A tilting cradle has a 40 mm side plate, and a lifting cylinder's trunnion has to be attached to it. This part reinforces the plate there. Two per machine, eight a year.

Positions are from the cradle's pivot, y along the cradle and z square to it. The trunnion's axis is at y 1330, z 105. Its inner end is a 100 mm spigot, and a 150 mm boss lies against your outer face. The side plate's lower edge is at z -120, and the plate is sound all round this spot.

The cylinder pushes with 116 kN in service and 272 kN if it stalls, acting 145 mm outside your outer face. A fixed tower wall passes 55 mm outside the side plate, so stay clear of it.

The trouble here is moment, not direct force: 272 kN × 145 mm = 39 kNm tries to tear the trunnion off this part. The side plate lies 40 mm further in, so 272 kN × 185 mm = 50 kNm tries to tear this part off it.

A second 40 mm plate doubles the thickness at that point and leaves 15 mm to the tower wall. It is flame-cut from S355 and welded on round its edge.

The shape is two circles joined by tangents: radius 90 round the trunnion and radius 50 at y 1270, z -50. The tail leads the load down toward the plate's lower edge. It also lengthens the weld to about 780 mm, against 565 mm for a plain 180 mm disc.

The hole is 102 mm, which leaves the 100 mm spigot 1 mm all round, so a cut hole is good enough and needs no boring. The 150 mm boss covers it and leaves 15 mm of plate outside for its weld.

The model, in CadQuery:

```python
"""Doubler, drawn flat: x and y here are the cradle's y and z, from its pivot."""

import math
import cadquery as cq

WELD_GAP = 1
TRUNNION = (1330, 105)
DOUBLER_T = 40
DOUBLER_R = 90
DOUBLER_TAIL = (1270, -50, 50)
TRUNNION_SPIGOT_D = 100


def sin(degrees):
    return math.sin(math.radians(degrees))


def cos(degrees):
    return math.cos(math.radians(degrees))


def polar(radius, degrees, about=(0, 0)):
    return about[0] + radius * cos(degrees), about[1] + radius * sin(degrees)


def lobe(a, radius_a, b, radius_b):
    """Two circles and the web between their tangents."""
    way = math.degrees(math.atan2(b[1] - a[1], b[0] - a[0]))
    spread = math.degrees(math.acos((radius_a - radius_b) / math.dist(a, b)))
    start = polar(radius_a, way - spread, a)
    return (
        cq.Workplane("XY")
        .moveTo(*start)
        .lineTo(*polar(radius_b, way - spread, b))
        .threePointArc(polar(radius_b, way, b), polar(radius_b, way + spread, b))
        .lineTo(*polar(radius_a, way + spread, a))
        .threePointArc(polar(radius_a, way + 180, a), start)
        .close()
    )


doubler = (
    lobe(TRUNNION, DOUBLER_R, DOUBLER_TAIL[:2], DOUBLER_TAIL[2])
    .moveTo(*TRUNNION)
    .circle(TRUNNION_SPIGOT_D / 2 + WELD_GAP)
    .extrude(DOUBLER_T)
)

result = doubler
```
